The bracket carries a collector's swinging arm on its post and is set to height by hand. Datum: post axis and bracket foot; x right, y forward, z up.

- Post: 15 mm, with a rear groove 2.8 mm wide, 4.85 mm from the axis at its floor. An M4 dog-point screw runs in it.
- Arm pivot at x −6.5, y 21. The pin is 7 mm below and 5.8 mm above; arm, spring and stop ring fill z 11.5 to 80.5.
- The ring has two 4.4 mm pegs, 2.8 long, 7.7 mm from the pivot at 280 and 10 degrees.
- The spring's 1.1 mm leg enters above, 7.3 mm from the pivot, at 110 or 70 degrees.
- Under the lower bearing, a spring 7 mm long sits on the pin's 10 mm head.
- A bowl of radius 145.5 about x 120, y 119.5 lifts past, up to z 65.
- An optional valve screws on behind, 12 mm between screws, at z 81.

An M6 × 40 knob bolt, at 0.5 N m, must hold 20 N down. 3,000 a year.

The pivot hangs 22 mm off the post, so 20 N make 0.44 N m. I carry this on two lugs about 80 mm apart, which leaves 5.5 N at each. A channel 93 mm high and 30.4 wide joins them; its back wall is 2.8 mm thick, and its drafted cheeks thin from 2.7 mm to 2.4 mm at the open edge. One moulding in glass-filled nylon gives lugs, bosses and pockets together.

The lower bore is 15.35 mm and slides. The upper is 15.2 mm and slit, since less play leaves more of the bolt's pull for gripping. The bolt crosses 12 mm behind the post's axis, into a captive nut. The slit runs on to 25 mm in front of the axis, leaving a 6 mm bridge, so both jaws can give. The holding force is still to be tested.

The valve's screws stand on either side of the slit, so a valve held tight by two plain screws would tie the jaws and take pull from the bolt. Closing the bore by 0.2 mm brings the two bosses about 0.4 mm together. I therefore ask the valve's designer to make one of the screws with a 9 mm head and a 5 mm shoulder, 0.2 mm longer than the valve's flange is thick, and to give it a slot in that flange, 6.5 mm long in x and 5.4 mm high. A round hole of 6.5 mm would slip over the 6.4 mm boss; beside the slot, the flange rests on 0.5 mm of the boss above and below. The shoulder seats on the same boss and has 0.75 mm of room to each side: 0.4 mm for its jaw to slide, and 0.35 mm for errors in the places of the holes. The other screw is plain and holds the valve. The model below shows neither the shoulder nor the slot.

The lower lug is cored from below to a 2.8 mm floor, which makes the spring's pocket. Its front corner is cut back and clears the bowl by about 1.7 mm. Two holes take the spring's leg, for a light and a strong setting.

The part in CadQuery (millimetres):

```python
"""Bracket."""

import cadquery as cq
from math import cos, hypot, pi, radians, sin, tan

POST_D = 15
BRACKET_H = 93
BRACKET_W = 30.4
BRACKET_WALL = 2.8
BRACKET_REAR, BRACKET_BACK = -26.5, -8
BRACKET_PARTING = -9
BRACKET_BORE = POST_D + 0.35
CLAMP_BORE = POST_D + 0.2  # the slit upper lug fits the post more closely than the lower one
LOW_LUG_H, TOP_LUG_Z, TOP_LUG_H, LUG_R = 11.5, 80.5, (11, 8), 10
PIVOT = (-6.5, 21)  # the lower lug stands about 1.7 outside the bowl's rim, so that the bowl lifts off past it
LUG_END = PIVOT[1] + LUG_R
LUG_NOSES = ([(14.4, 17, 6), (0.4, LUG_END, 6), (-14.7, LUG_END, 6)], [(14.25, LUG_END, 4), (-14.25, LUG_END, 4)])  # corners and their radii, lower and upper
LUG_FLOOR = 2.8
CLAMP_Y, CLAMP_Z, CLAMP_R, CLAMP_SEAT_X = -12, 84.5, 7, -20.5
SLIT_W, SLIT_Z, SLIT_END_R = 1.6, 71, 0.9
SLIT_REACH = 25  # the slit runs on in front of the post, so that the jaws give to the knob
VALVE_BOSS_X, VALVE_BOSS_Z = 6, 81  # one boss on each jaw; one of the valve's screws needs a shoulder, so that its jaw can slide
GUIDE_BOSS_Z, GUIDE_BORE_L = 5.5, 9
NUT_POCKET = 6.4
PIN_D = 6
PIN_JOURNALS = (7, 5.8)
PIN_PLAY = 0.2
RING_PEG_D = 4.4
RING_PEG_R = 7.7
COIL_R = 7
COIL_WIRE = 1.1
COIL_BEND_R = 2.2
SPRING_HOLE_ANGLES = (110, 70)  # light and strong setting


def rise(run, angle):
    return run * tan(radians(angle))


def polar(r, angle, about=(0, 0)):
    return (about[0] + r * cos(radians(angle)), about[1] + r * sin(radians(angle)))


SPRING_LEG_R = hypot(COIL_R, COIL_BEND_R)


def rod(d, z0, z1, at=((0, 0),), draft=0, on="XY"):
    """Round bosses or holes from z0 to z1 of a plane: d across at z1, growing toward z0 by the draft."""
    points = cq.Workplane(on).workplane(offset=z0).pushPoints(at)
    if not draft:
        return points.circle(d / 2).extrude(z1 - z0)
    h = abs(z1 - z0)
    cone = cq.Solid.makeCone(d / 2 + rise(h, draft), d / 2, h, cq.Vector(0, 0, 0), cq.Vector(0, 0, z1 - z0))
    return points.eachpoint(lambda loc: cone.moved(loc), True)


def slab(size, z0, z1, at=(0, 0), r=0, draft=0, on="XY"):
    """Rectangular pad or pocket from z0 to z1 of a plane: of that size at z0, narrowing toward z1 by the draft."""
    outline = cq.Sketch().rect(*size)
    if r:
        outline = outline.vertices().fillet(r).reset()
    turn = 0 if z1 > z0 else 180
    base = cq.Workplane(on).transformed(rotate=(turn, 0, 0), offset=(at[0], at[1], z0))
    return base.placeSketch(outline).extrude(abs(z1 - z0), taper=draft)


def prism(points, z0, z1, on="XY"):
    """A polygon of a plane, extruded from z0 to z1."""
    return cq.Workplane(on).workplane(offset=z0).polyline(points).close().extrude(z1 - z0)


def lug_outline(nose, inset=0):
    """The plan of one of the bracket's lugs: from the back wall, round the post, to the rounded corners of its nose."""
    half, root = BRACKET_W / 2, BRACKET_PARTING - inset
    points = [(-half, root), (half, root), *[corner[:2] for corner in nose]]
    plan = cq.Face.makeFromWires(cq.Wire.makePolygon([cq.Vector(x, y, 0) for x, y in points], close=True))
    plan = plan.fillet2D(nose[0][2], [v for v in plan.Vertices() if v.Y > 0])
    outline = plan.outerWire()
    if inset:
        outline = outline.offset2D(-inset)[0]
    return cq.Sketch().face(outline)


def lug_gap():
    """The drafted room between the lugs."""
    tip, half = LUG_END + 1, BRACKET_W / 2
    low = [(y, LOW_LUG_H + rise(PIVOT[1] - LUG_R - y, 0.6)) for y in (BRACKET_PARTING, tip)]
    high = [(y, TOP_LUG_Z + rise(y - PIVOT[1], 0.6)) for y in (tip, BRACKET_PARTING)]
    return prism(low + high, -half, half, "YZ")


def lug_pocket(nose, start, z0, z1, boss=0):
    """The coring of a lug round the post and the pivot's boss, from y = start on, open at z0."""
    plan = lug_outline(nose, 2).push([(0, start - 10)]).rect(40, 20, mode="s").reset()
    pocket = cq.Workplane("XY").placeSketch(plan).extrude(abs(z1 - z0), taper=1)
    if z1 < z0:
        pocket = pocket.mirror("XY")
    pocket = pocket.translate((0, 0, z0)).cut(rod(POST_D + 4.6, z1, z0, draft=1))
    if boss:
        pocket = pocket.cut(rod(boss, z1, z0, [PIVOT], 1))
    return pocket


RING_PEGS = [polar(RING_PEG_R, angle) for angle in (280, 10)]
RING_HOLES = [(PIVOT[0] + x, PIVOT[1] + y) for x, y in RING_PEGS]
SPRING_HOLES = [polar(SPRING_LEG_R, angle, PIVOT) for angle in SPRING_HOLE_ANGLES]
BRACKET_BACKWARD = "XZ"  # its z runs toward the rear

half, rear, back, parting = BRACKET_W / 2, -BRACKET_REAR, -BRACKET_BACK, -BRACKET_PARTING
wall = back + BRACKET_WALL
top, tip = TOP_LUG_Z + TOP_LUG_H[0], LUG_END
low_lug, top_lug = [lug_outline(nose) for nose in LUG_NOSES]
pockets = [
    lug_pocket(LUG_NOSES[0], -7.5, 0, LOW_LUG_H - LUG_FLOOR),
    lug_pocket(LUG_NOSES[1], -4, top, TOP_LUG_Z + 2.6, PIN_D + 4),
]
lugs = (
    cq.Workplane("XY").placeSketch(low_lug).extrude(LOW_LUG_H + 1)
    .union(cq.Workplane("XY").workplane(offset=TOP_LUG_Z - 1).placeSketch(top_lug).extrude(TOP_LUG_H[0] + 1))
    .cut(lug_gap())
    .cut(prism([(-parting, 0), (tip + 1, 0.45), (tip + 1, -1), (-parting, -1)], -half, half, "YZ"))
    .cut(prism([(-parting, top), (8, top - 0.2), (tip + 1, TOP_LUG_Z + TOP_LUG_H[1]), (tip + 1, top + 1), (-parting, top + 1)], -half, half, "YZ"))
)

# The channel: two cheeks on a back wall
part = (
    slab((BRACKET_W, BRACKET_H), parting, rear, (0, BRACKET_H / 2), draft=0.6, on=BRACKET_BACKWARD)
    .faces("<Y").edges("|X").fillet(9)
    .cut(slab((BRACKET_W - 2 * BRACKET_WALL + 0.4, BRACKET_H + 10), rear, wall, (0, BRACKET_H / 2), draft=0.6, on=BRACKET_BACKWARD))
    .cut(prism([(-wall - 1, top - 0.05), (-parting, top), (-parting, top + 3), (-wall - 1, top + 3)], -half + BRACKET_WALL, half - BRACKET_WALL, "YZ"))
    .union(slab((BRACKET_W, top), parting, back, (0, top / 2), draft=8, on=BRACKET_BACKWARD))
)
for side in (-1, 1):
    x = side * (half - BRACKET_WALL / 2)
    part = part.union(prism([(-parting, top - 1), (-2, top - 1), (-parting, BRACKET_H)], x - BRACKET_WALL / 2 + (side < 0) * 1.1, x + BRACKET_WALL / 2 - (side > 0) * 1.1, "YZ"))
part = part.union(lugs)

# Clamp barrel and the seat of the knob
arc = [polar(CLAMP_R - 0.15, angle, (CLAMP_Y, CLAMP_Z)) for angle in (91, 180, 269)]
barrel = (
    cq.Workplane("YZ")
    .moveTo(*arc[0])
    .threePointArc(arc[1], arc[2])
    .lineTo(-parting, CLAMP_Z - CLAMP_R + 0.1)
    .lineTo(-parting, CLAMP_Z + CLAMP_R - 0.1)
    .close()
    .extrude(half - 1, both=True)
)
part = part.union(barrel)
seat = (-CLAMP_SEAT_X - half + 2.5, 2 * CLAMP_R - 0.4)
for reach in (-CLAMP_Y + CLAMP_R, -CLAMP_Y - CLAMP_R + 0.5):
    part = part.union(slab(seat, parting, reach, (CLAMP_SEAT_X + seat[0] / 2, CLAMP_Z), 1, 0.6, BRACKET_BACKWARD))

# Cross ribs, the two bosses for a valve, the guide boss, and the gate pad with its pip
valve = [(-VALVE_BOSS_X, VALVE_BOSS_Z), (VALVE_BOSS_X, VALVE_BOSS_Z)]
part = (
    part
    .union(slab((BRACKET_W - 3, 1.9), parting, rear - 0.5, (0, VALVE_BOSS_Z), draft=0.6, on=BRACKET_BACKWARD))
    .union(slab((BRACKET_W - 3, 2.6), parting, rear - 0.5, (0, LOW_LUG_H), draft=0.6, on=BRACKET_BACKWARD))
    .union(rod(6.4, parting, rear, valve, 0.6, BRACKET_BACKWARD))
    .cut(rod(3.4, rear, rear - 9, valve, 0.6, BRACKET_BACKWARD))
    .union(rod(9.8, parting, rear, [(0, GUIDE_BOSS_Z)], 0.6, BRACKET_BACKWARD))
    .union(slab((5.6, 3), parting, rear - 1, (0, LOW_LUG_H - 1.5), draft=0.6, on=BRACKET_BACKWARD))
    .cut(rod(5.4, rear, rear - GUIDE_BORE_L, [(0, GUIDE_BOSS_Z)], 0.6, BRACKET_BACKWARD))
    .union(rod(21, wall - 1, wall + 0.3, [(0, BRACKET_H / 2)], 20, BRACKET_BACKWARD))
    .union(rod(3, wall, wall + 1.1, [(0, BRACKET_H / 2)], 10, BRACKET_BACKWARD))
)

# Coring, and the holes of pin, spring and stop ring
for pocket in pockets:
    part = part.cut(pocket)
part = (
    part
    .cut(rod(PIN_JOURNALS[0] + PIN_PLAY, 0, LOW_LUG_H + 1, [PIVOT]))
    .cut(rod(PIN_JOURNALS[1] + PIN_PLAY, TOP_LUG_Z - 1, top, [PIVOT]))
    .cut(rod(COIL_WIRE + 0.6, TOP_LUG_Z - 1, TOP_LUG_Z + 3, SPRING_HOLES))
    .cut(rod(RING_PEG_D + 0.1, LOW_LUG_H - 3, LOW_LUG_H + 1, RING_HOLES))
)

# Post bores, slit, bolt hole, nut pocket and guide thread
nut = cq.Workplane("YZ", origin=(half - NUT_POCKET, CLAMP_Y, CLAMP_Z)).polygon(6, 9.92 / cos(pi / 6)).extrude(NUT_POCKET + 1)
part = (
    part
    .cut(rod(BRACKET_BORE, -1, LOW_LUG_H + 1))
    .cut(rod(CLAMP_BORE, TOP_LUG_Z - 1, BRACKET_H))
    .cut(rod(BRACKET_BORE, -0.1, 0.6, draft=30))
    .cut(slab((SLIT_W + 0.3, BRACKET_H + 2 - SLIT_Z), rear, 6, (0, (BRACKET_H + 2 + SLIT_Z) / 2), SLIT_END_R, 0.6, BRACKET_BACKWARD))  # through the rib too
    .cut(slab((SLIT_W + 0.3, SLIT_REACH), BRACKET_H, TOP_LUG_Z - 1, (0, SLIT_REACH / 2), SLIT_END_R, 0.6))
    .cut(rod(6.4, CLAMP_SEAT_X - 1, half, [(CLAMP_Y, CLAMP_Z)], on="YZ"))
    .cut(nut)
    .cut(rod(4, 6, rear - 1, [(0, GUIDE_BOSS_Z)], on=BRACKET_BACKWARD))  # M4
)

result = part
```
